- One stud design for two places in a belt tensioner: the pivot of the swinging arm, and the axle of its pulley.
- Datum: the face of the plate that the stud stands on. An M10 screw comes through that plate from behind.
- As a pivot it carries two flanged bushes of 20 mm bore, 43.5 mm long over their flanges. The arm must turn freely and stand clear of the plate.
- As an axle it carries two 20 mm bore ball bearings, 44 mm over their outer faces.
- Worst load, on the pivot with the arm held back for a belt change: 485 N from the tensioner's spring, 31 mm from the plate, and 290 N from the hand, at right angles to it and 41 mm out.
- Both arm and pulley must come off for service from the free end.
- Dust and grass. 300 a year.

Both places need a 20 mm journal of nearly the same length, so one turned piece serves both. I make it from C45 and zinc-plate it.

A collar 25 mm across and 4 mm thick stands on the plate. It holds the rotating parts clear and gives the screw a broad seat. The journal is 19.98 mm in diameter, so bearings and bushes slide on by hand. Its 44 mm length leaves the bushes 0.5 mm of end play. A groove beyond it takes a standard 20 mm circlip, so everything comes off outward.

The foot is tapped M10, 18 mm deep. The two loads bring 15 and 12 N m at right angles, together 19 N m; round the thread the 20 mm journal has 736 mm³, which gives 26 MPa.

The model, in FreeCAD:

```python
"""Jockey stud. One stands on the side plate and carries the arm, and one on the arm carries the pulley; a circlip holds each."""

import FreeCAD as App
import Part
from FreeCAD import Vector

PITCH = {3: 0.5, 4: 0.7, 5: 0.8, 6: 1, 8: 1.25, 10: 1.5, 12: 1.75, 16: 2}
B6204 = (20, 47, 14)
FIT = 0.01  # on a radius: the journal is so much thinner than the bearings' bore, so that they slide on
STUD_COLLAR, STUD_L = 4, 44


def blind_hole(d, depth):
    """A tapped hole, with the core drill's cone three pitches below the thread."""
    core, foot = (d - PITCH[d]) / 2, depth + 3 * PITCH[d]
    thread = Part.makeCylinder(d / 2, depth)
    drill = Part.makeCylinder(core, foot)
    tip = Part.makeCone(core, 0, 0.6 * core, Vector(0, 0, foot))
    return thread.multiFuse([drill, tip])


clip, r = STUD_COLLAR + STUD_L, B6204[0] / 2 - FIT
collar = Part.makeCylinder(12.5, STUD_COLLAR)
journal = Part.makeCylinder(r, STUD_L, Vector(0, 0, STUD_COLLAR))
groove = Part.makeCylinder(9.5, 1.3, Vector(0, 0, clip))
head = Part.makeCylinder(r, 1.4, Vector(0, 0, clip + 1.3))
chamfer = Part.makeCone(r, 9.5, 0.5, Vector(0, 0, clip + 2.7))

stud = collar.multiFuse([journal, groove, head, chamfer]).removeSplitter()
stud = stud.cut(blind_hole(10, 18)).removeSplitter()

result = stud
Part.show(result)
```
